- The hand grip of a small paint roller frame, which also screws onto an extension pole. 200,000 are needed a year.
- Datum: centre of the butt face, z toward the roller.
- At the roller end it holds a 6 mm round steel stem, 50 mm deep. From 2 to 26 mm off the stem's tip, two opposite fins stand out, 1.6 mm thick and 7.2 mm across on average, with barbs peaking at 7.6 mm. The fins lie in the frame's plane.
- At z = 0 it takes a 3/4 in - 5 Acme pole tip, 19.05 mm across and up to 25 mm long, whose shoulder seats on the butt. At least 20 mm of thread must engage.
- Length: 130 to 185 mm, for a whole hand.
- Loads: 45 N, square to the frame, 140 mm beyond the handle's roller end and 61 mm to one side, held by hand or on a pole. Also a straight 150 N pull on the stem. Also 80 N sideways in the frame's plane, 140 mm beyond the roller end, when a tight cover is pulled off with the handle held by hand.
- It gets wet with paint and is rinsed daily.

A hollow polypropylene moulding suits a wet grip at this volume. Two halves part along the middle of the top and bottom, a core draws from the butt, and a pin from the nose forms the bore.

The handle is 149.5 mm long. Its flanks are let in from about 23.5 to 20.6 mm for the fingers. A waist of about 16 mm takes the thumb, and a 21.4 mm nose keeps the hand from sliding forward.

The core leaves a hollow wider than the stem, so four ribs reach in to grip it. The bore is 5.8 mm and undrafted. The thicker pair of ribs carries the keyways, which take the twist: 45 × 61 / (2 × 3.25 × 24 × 0.7) ≈ 25 MPa without friction, close to the plastic's 30 or so, so this needs a test.

Pulling off a tight cover bends the socket hardest, with 80 × 140 = 11,200 N·mm at the nose. If the stem bears stiffly along its 50 mm, the worst place is at z = 118, some 5 mm behind the waist's thinnest wall. By there it has passed about 9,900 N·mm to the handle: 9,900 × 8.2 / 2,870 ≈ 28 MPa, ribs included. That is barely below 30, so this needs a test too.

The thread is tapped after moulding, so the core draws straight. It runs full to z = 25.4, then fades out over one turn. With rounded roots and a wall of about 2 mm, I estimate 13 MPa there on a pole, still to be tested.

The part in CadQuery (millimetres):

```python
"""Handle."""

import cadquery as cq
from math import atan2, cos, hypot, radians, sin, sqrt, tan

DRAFT = 0.75
TIGHT = 0.2  # interference of steel pressed into plastic
ROOT_R = 0.5
ROD_D = 6
ROD_IN_HANDLE = 50
FIN_SPAN = 7.2
HANDLE_L, SHOULDER_Z = 149.5, 98
BUTT = (12, 12, 10.1, 8.6)  # half width, half height, corner x, corner y
SHOULDER = (11.6, 11, 10, 8.4)
GRIP_EDGE_R, BUTT_EDGE = 1.2, 0.5
SEAM_W, SEAM_H = 0.6, 0.1
GRIP_W, FLANK_FROM, FLANK_TO, FLANK_R = 20.6, 40, 91, 40
FLANK_SLOPES = (8, 11)
NOSE_D, NOSE_Z = 21.4, 140
NECK = [(15, 96), (11.6, 104.5), (9, 113), (7.9, 123.5), (8.7, 131.5), (10.2, 137)]  # radius, z
HOLLOW = [(7, 102), (6.1, 120), (5.85, 144.5)]  # radius, z
STEM_RIB_T, KEY_RIB_T, RIB_DRAFT, RIB_GAP = 1.8, 3.4, 0.5, 5.2
KEYWAY_W, BORE_LEAD_IN = 1.5, 0.4
THREAD_MAJOR, THREAD_PITCH_D, THREAD_MINOR, THREAD_PITCH, THREAD_ANGLE = 19.6, 16.8, 16, 5.08, 29
THREAD_TURNS = 5  # as long as a pole's tip
TAP_TAPER = 24  # the next turn runs out at this slope: it is tapped, as the shop's cores can't unscrew
MOUTH_D, MOUTH_L = 20.4, 2.5


def grip_section(z, width, height, x, y):
    """A square with bulging sides, and the seam along top and bottom."""
    seam = SEAM_W / 2
    # the top arc leaves the seam at twice the draft; find its middle
    start, chord = -radians(2 * DRAFT), atan2(y - height, x - seam)
    reach = hypot(x - seam, y - height) / 2 / cos((chord - start) / 2)
    mid_x = seam + reach * cos((start + chord) / 2)
    mid_y = height + reach * sin((start + chord) / 2)
    outline = (
        cq.Workplane("XY", origin=(0, 0, z))
        .moveTo(0, height + SEAM_H)
        .lineTo(seam, height)
        .threePointArc((mid_x, mid_y), (x, y))
        .threePointArc((width, 0), (x, -y))
        .threePointArc((mid_x, -mid_y), (seam, -height))
        .lineTo(0, -height - SEAM_H)
        .lineTo(-seam, -height)
        .threePointArc((-mid_x, -mid_y), (-x, -y))
        .threePointArc((-width, 0), (-x, y))
        .threePointArc((-mid_x, mid_y), (-seam, height))
        .close()
        .val()
    )
    return outline.fillet2D(GRIP_EDGE_R, [v for v in outline.Vertices() if abs(v.X) > SEAM_W])


def handle_hollow():
    """The room that is cored from the butt, less the ribs that grip the stem"""
    rib_z = HANDLE_L - ROD_IN_HANDLE
    rib_foot = cq.Workplane("XY", origin=(0, 0, rib_z))
    hollow = (
        cq.Workplane("XZ")
        .polyline([(0, 0), (MOUTH_D / 2, 0), (THREAD_MINOR / 2, MOUTH_L), *HOLLOW, (0, HOLLOW[-1][1])])
        .close()
        .revolve(360, (0, 0, 0), (0, 1, 0))
        .edges(">Z")
        .fillet(2 * ROOT_R)
    )
    # the wider pair carries the keyways
    for size in ((THREAD_MINOR, KEY_RIB_T), (STEM_RIB_T, THREAD_MINOR)):
        ribs = cq.Workplane("XY", origin=(0, 0, rib_z)).rect(*size).extrude(ROD_IN_HANDLE, taper=-RIB_DRAFT)
        hollow = hollow.cut(ribs)
    return hollow.union(rib_foot.rect(RIB_GAP, ROD_D - TIGHT).extrude(HOLLOW[-1][1] - rib_z))


def thread_groove(taper=0):
    """One turn of the pole thread, with a rounded root"""
    root, inside = THREAD_MAJOR / 2, THREAD_MINOR / 2 - 1
    narrow, wide = (THREAD_PITCH / 4 + (THREAD_PITCH_D / 2 - r) * tan(radians(THREAD_ANGLE / 2)) for r in (root, inside))
    helix = cq.Wire.makeHelix(THREAD_PITCH, THREAD_PITCH, root, angle=-taper or 360)
    profile = cq.Wire.makePolygon(
        [cq.Vector(inside, 0, -wide), cq.Vector(root, 0, -narrow), cq.Vector(root, 0, narrow), cq.Vector(inside, 0, wide)],
        close=True,
    )
    profile = profile.fillet2D(ROOT_R, [v for v in profile.Vertices() if v.X > THREAD_PITCH_D / 2])
    return cq.Solid.sweep(profile, [], helix, isFrenet=True)


def moulded_handle():
    """The handle before it is threaded."""
    tip = (sqrt((NOSE_D / 2) ** 2 - (HANDLE_L - NOSE_Z) ** 2), HANDLE_L)
    flank, depth = GRIP_W / 2, BUTT[0] - GRIP_W / 2
    back, front = (depth / tan(radians(slope)) for slope in FLANK_SLOPES)

    shoulder = grip_section(SHOULDER_Z, *SHOULDER)
    butt = grip_section(0, *(size - BUTT_EDGE for size in BUTT))
    grip = cq.Solid.makeLoft([butt, grip_section(BUTT_EDGE, *BUTT), shoulder], True)
    handle = cq.Workplane(obj=grip).union(
        cq.Workplane(obj=cq.Solid.extrudeLinear(shoulder, [], cq.Vector(0, 0, HANDLE_L - SHOULDER_Z)))
    )

    # thumb waist and nose
    nose = cq.Edge.makeThreePointArc(cq.Vector(*NECK[-1]), cq.Vector(NOSE_D / 2, NOSE_Z), cq.Vector(*tip))
    waist = (
        cq.Workplane("XZ")
        .moveTo(0, 0)
        .lineTo(NECK[0][0], 0)
        .lineTo(*NECK[0])
        .spline(
            NECK[1:],
            tangents=[cq.Vector(*NECK[1]) - cq.Vector(*NECK[0]), nose.tangentAt(0)],
            includeCurrent=True,
        )
        .threePointArc((NOSE_D / 2, NOSE_Z), tip)
        .lineTo(0, HANDLE_L)
        .close()
        .revolve(360, (0, 0, 0), (0, 1, 0))
    )
    handle = handle.intersect(waist)

    # both flanks are let in for the fingers
    flanks = (
        cq.Workplane("XZ")
        .polyline([
            (flank, FLANK_FROM),
            (flank + depth, FLANK_FROM - back),
            (flank + depth, FLANK_TO + front),
            (flank, FLANK_TO),
        ])
        .close()
        .extrude(BUTT[1], both=True)
        .edges("|Y and <X")
        .fillet(FLANK_R)
    )
    handle = handle.cut(flanks).cut(flanks.mirror("YZ"))
    handle = handle.cut(handle_hollow())

    # bore and keyways; they grip the stem, and so have no draft
    bore = cq.Workplane("XY", origin=(0, 0, HANDLE_L)).circle((ROD_D - TIGHT) / 2).extrude(-ROD_IN_HANDLE)
    keyways = cq.Workplane("XY", origin=(0, 0, HANDLE_L)).rect(FIN_SPAN, KEYWAY_W).extrude(-ROD_IN_HANDLE)
    handle = handle.cut(bore.union(keyways))
    mouth = handle.faces(">Z").val().innerWires()[0]
    return handle.newObject(mouth.Edges()).chamfer(BORE_LEAD_IN)


groove, run_out = thread_groove(), thread_groove(TAP_TAPER)
handle = moulded_handle()
for turn in range(-1, THREAD_TURNS):
    handle = handle.cut(cq.Workplane(obj=groove.translate(cq.Vector(0, 0, turn * THREAD_PITCH))))
handle = handle.cut(cq.Workplane(obj=run_out.translate(cq.Vector(0, 0, THREAD_TURNS * THREAD_PITCH))))

result = handle
```
